A cable chain lies along the floor of our travel track and is picked up and laid down again as a carriage moves. Please design the guide it lies in. The chain is 236 mm wide and 76 mm high. Two guides end to end serve one chain, over 4,760 mm in all.

At its fixed end the chain has M6 inserts in both flanks, 20 mm from the end and 37 and 63 mm above the surface it lies on. The inserts stand out 4 mm from each flank, and measure 244 mm across their faces. The guide rests on two 25 mm square steel tubes, 210 mm apart between centres and 2,300 mm long. Cable cleats under the carriages pass 124 mm above those tubes. Fitters reach in by hand to lay the chain. The air carries paint mist. We need 80 a year.

An open channel does this job: a flat floor for the chain and two walls to keep it in line. Laser-cut 3 mm S235 with two folds gives that without tooling, and it welds straight to the tubes.

The channel is 250 mm wide outside and 244 mm inside, which leaves the 236 mm chain 4 mm on each side. At the fixed end the inserts fill that gap, so the screws don't pull the walls in. The walls are 100 mm high. Their rims stand 21 mm above the chain's top and 24 mm below the passing cleats. Each piece is 2,380 mm long, half of the run.

The 6.6 mm screw holes go through both walls, 20 mm from the end and 40 and 66 mm above the underside, which is 37 and 63 mm above the floor. I put them at both ends, so one part fits every position and cannot be welded in the wrong way round. Rims and ends are broken by 0.4 mm for the fitters' hands.

CAD program (FreeCAD, mm):

```python
"""Chain trough."""

import FreeCAD as App
import Part
from FreeCAD import Vector

CLEAR = {4: 4.5, 6: 6.6, 8: 9, 10: 11, 12: 13.5, 16: 17.5, 20: 22}  # ISO 273
DEBURR = 0.4
SHEET_T = 3
SIDES = (-1, 1)
TROUGH_W, TROUGH_H, TROUGH_L = 250, 100, 2380
TROUGH_HOLE_END, TROUGH_HOLE_Z = 20, (40, 66)
PX = Vector(1, 0, 0)

TROUGH_HOLES = [(s * (TROUGH_L / 2 - TROUGH_HOLE_END), z) for s in SIDES for z in TROUGH_HOLE_Z]


def rounded_block(width, bottom, radius):
    """A block along y with its two long bottom edges rounded."""
    block = Part.makeBox(width, TROUGH_L, TROUGH_H, Vector(-width / 2, -TROUGH_L / 2, bottom))
    edges = [e for e in block.Edges
             if abs(e.CenterOfMass.y) < 0.01 and abs(e.CenterOfMass.z - bottom) < 0.01]
    return block.makeFillet(radius, edges)


outside = rounded_block(TROUGH_W, 0, 2 * SHEET_T)
inside = rounded_block(TROUGH_W - 2 * SHEET_T, SHEET_T, SHEET_T)
trough = outside.cut(inside).removeSplitter()

# top edges and the outlines of both ends
edges = [e for e in trough.Edges
         if e.CenterOfMass.z > TROUGH_H - 0.01 or abs(e.CenterOfMass.y) > TROUGH_L / 2 - 0.01]
trough = trough.makeChamfer(DEBURR, edges)

for y, z in TROUGH_HOLES:
    trough = trough.cut(Part.makeCylinder(CLEAR[6] / 2, TROUGH_W, Vector(-TROUGH_W / 2, y, z), PX))

result = trough
Part.show(result)
```
